A telescopic arm has two fixed guide rods, and this piece joins their free ends. It also supports two sliding rods and catches the tip of a lead screw. Take the screw's axis as the datum.

The fixed rods, 8 mm in diameter with M3 threads in their ends, are at x = ±100 mm. The sliding rods run in bushes with 10 mm press spigots at x = ±76. The screw's catch bush has a 13 mm press spigot at the centre. All lie at y = 0.

In its innermost position the moving axle bar stops 4 mm beyond the rod ends. Cable rails pass above at y = 25. A hard landing on both wheels with the arm fully out puts about 390 N on each sliding rod, in the plane of this piece. Dry use. Build quantity: two a year.

Only 4 mm is free between the rod ends and the axle bar, so I use a flat 3 mm plate of 6061-T6 and keep its front face clear. The two M3 rod screws are countersunk; their heads need 1.7 mm of the thickness.

The plate is 232 mm wide and 44 mm high. Its top edge at y = 22 passes 3 mm under the cable rails. The 390 N loads act in the plate's plane and travel only 24 mm from a sliding rod to the fixed rod beside it, so thickness is not critical for strength.

Laser cutting gives the outline, with 8 mm chamfers on the lower corners. The 10 and 13 mm holes are finished to size afterwards, because the bushes are held by their press fit alone.

The model, in build123d:

```python
"""Front plate."""

import math
from build123d import *

def both(x, y=0):
    return [(-x, y), (x, y)]


CLEAR = {3: 3.4, 4: 4.5}
SUNK_HEAD = {3: 6.72, 4: 8.96}
FIXED_ROD_X = 100
SLIDING_ROD_X = 76
FRONT_T = 3
FRONT_HALF = 116
FRONT_H = 44
FRONT_CORNER = 8
BUSH_SPIGOT = 10
END_BUSH_SPIGOT = 13


def countersunk(m):
    CounterSinkHole(CLEAR[m] / 2, SUNK_HEAD[m] / 2, counter_sink_angle=90)


def on_face(z, points):
    return Locations(*[(x, y, z) for x, y in points])


def broken(corners):
    """The points of a closed outline; a corner with a third number is chamfered by it."""
    points = []
    for before, (x, y, *c), after in zip(corners[-1:] + corners[:-1], corners, corners[1:] + corners[:1]):
        for other in (before, after) if c else ():
            share = c[0] / math.dist((x, y), other[:2])
            points.append((x + (other[0] - x) * share, y + (other[1] - y) * share))
        if not c:
            points.append((x, y))
    return points


def outline(points, plane=Plane.XY):
    with BuildSketch(plane) as sketch:
        with BuildLine():
            Polyline(points, close=True)
        make_face()
    return sketch.sketch


FRONT_OUTLINE = broken([(-FRONT_HALF, -FRONT_H / 2, FRONT_CORNER), (FRONT_HALF, -FRONT_H / 2, FRONT_CORNER), (FRONT_HALF, FRONT_H / 2), (-FRONT_HALF, FRONT_H / 2)])

with BuildPart() as plate:
    with BuildSketch() as shape:
        add(outline(FRONT_OUTLINE))
        fillet(shape.vertices(), 1)
    extrude(amount=FRONT_T)
    with Locations(both(SLIDING_ROD_X)):
        Hole(BUSH_SPIGOT / 2)
    Hole(END_BUSH_SPIGOT / 2)
    with on_face(FRONT_T, both(FIXED_ROD_X)):
        countersunk(3)

result = plate.part
```
